- One of two parallel plates that hold a switch's spring-driven knee mechanism.
- Datum: the crossbar's axis; x toward the contacts, z toward the handle.
- The crossbar's 14 mm shaft passes. The mechanism is lowered over it.
- Pins with 4 mm spigots: case trunnions at (-24, 0) and (23, 0); handle pivot (17, 30); link pivot (16, 54); handle stops (42, 54) and (-9.3, 41.9).
- The knee pin's 5 mm end swings at radius 35 about the link pivot, from 17° on the contact side of straight down to 12° beyond it. The plate must stop it at both ends.
- Moving links lie 0.3 inside the plate's inner face, and a moving yoke 2.3 outside that face.
- Load: about 620 N at the link pivot as the mechanism snaps.
- 3,000 a year, half for each side.

The yoke leaves 2.3 mm, so the plate is 2 mm steel with nothing standing proud where parts sweep past. I laser cut it from DC01, ream the pin holes and zinc plate it.

The two pivot holes are countersunk by 0.6 mm, so their rivets can be spun over flush. The sinks are on both faces, which lets one plate serve either side. The rivet fills one sink and the other stays empty, so 1.4 mm of depth bears the load: 620/(4 x 1.4) = 111 MPa, which mild steel takes.

The knee pin runs in a curved slot 5.2 mm wide. Its ends are the stops, so the mechanism needs no extra pieces there, and both plates share the blow.

A 15 mm slot, open at the foot, lets the plate drop over the 14 mm shaft. The outline simply joins the holes, widening toward the handle on the contact side, with 2 mm corner radii.

The part in OpenSCAD (millimetres):

```openscad
// Side plate. The crossbar's axis, the brief's datum, lies at x = -6, z = 46 here.

$fn = 96;

CUT_R = 2;
PARTING = 46;
SEAT_PLAY = 0.2;
SHAFT = [-6, PARTING];
LINK_T = 2;
LINK_PIN_D = 5;
SPIGOT_D = 4;
HANDLE = [11, 76];
THROW = 32;
UPPER_L = 35;
KNEE_LEAN = 17;
KNEE_SWING = 29;
PIVOT = HANDLE + [-1, 24];
YOKE_EARS = [-3, 34];
YOKE_EAR_Z = 100;

function turned(v, a) = [v.x * cos(a) - v.y * sin(a), v.x * sin(a) + v.y * cos(a)];

SPACERS = [[YOKE_EARS[1] + SPIGOT_D / 2, YOKE_EAR_Z],  // stops the yoke at on
           HANDLE + turned([YOKE_EARS[0] - SPIGOT_D / 2, YOKE_EAR_Z] - HANDLE, THROW)];  // and at off
TRUNNION_XS = [-30, 17];
PLATE_MARGIN = 6;
PLATE_WAIST = [[30, 58], [30, 80]];
SHAFT_SLOT = [10, 15];
TIGHT = 0.03;  // interference of pressed pins
RIVET_SINK = 0.6;
eps = 0.01;

back = TRUNNION_XS[0];
front = TRUNNION_XS[1];
on = SPACERS[0];
off = SPACERS[1];

// points of an arc, without its last one
function arc(centre, r, from, to, n = 48) =
    [for (i = [0 : n - 1]) let (a = from + (to - from) * i / n) centre + r * [cos(a), sin(a)]];

module outline() {
    left = back - PLATE_MARGIN;
    right = front + PLATE_MARGIN;
    foot = PARTING - PLATE_MARGIN;
    offset(r = CUT_R) offset(delta = -CUT_R)  // outer corners
        offset(r = -CUT_R) offset(delta = CUT_R)  // inner corners
            polygon([[left, foot], [right, foot], [right, PARTING + PLATE_MARGIN],
                     PLATE_WAIST[0], PLATE_WAIST[1], on + [5, -5], on + [5, 4],
                     PIVOT + [-4, 7], off + [-4, 4], [left, PARTING + 8]]);
}

module shaft_slot() {
    hull()
        for (y = [PARTING - SHAFT_SLOT[0], PARTING])
            translate([SHAFT.x, y]) circle(d = SHAFT_SLOT[1]);
}

module knee_slot() {
    play = (SEAT_PLAY - TIGHT) / 2 / UPPER_L * 180 / PI;
    from = -90 + KNEE_LEAN - KNEE_SWING + play;
    to = -90 + KNEE_LEAN - play;
    r = (LINK_PIN_D + SEAT_PLAY) / 2;
    // its ends stop the knee
    polygon(concat(
        arc(PIVOT, UPPER_L + r, from, to),
        arc(PIVOT + UPPER_L * [cos(to), sin(to)], r, to, to + 180),
        arc(PIVOT, UPPER_L - r, to, from),
        arc(PIVOT + UPPER_L * [cos(from), sin(from)], r, from + 180, from + 360)));
}

// hole with a chamfer at both mouths
module rivet_hole() {
    r = SPIGOT_D / 2;
    h = LINK_T / 2;
    mouth = r + RIVET_SINK + eps;
    rotate_extrude()
        polygon([[0, -h - eps], [mouth, -h - eps], [r, -h + RIVET_SINK],
                 [r, h - RIVET_SINK], [mouth, h + eps], [0, h + eps]]);
}

module side_plate() {
    rotate([90, 0, 0])
        difference() {
            linear_extrude(height = LINK_T, center = true)
                difference() {
                    outline();
                    shaft_slot();
                    knee_slot();
                    for (p = [on, off, [back, PARTING], [front, PARTING]])
                        translate(p) circle(d = SPIGOT_D);
                }
            for (p = [PIVOT, HANDLE])
                translate([p.x, p.y, 0]) rivet_hole();
        }
}

side_plate();
```
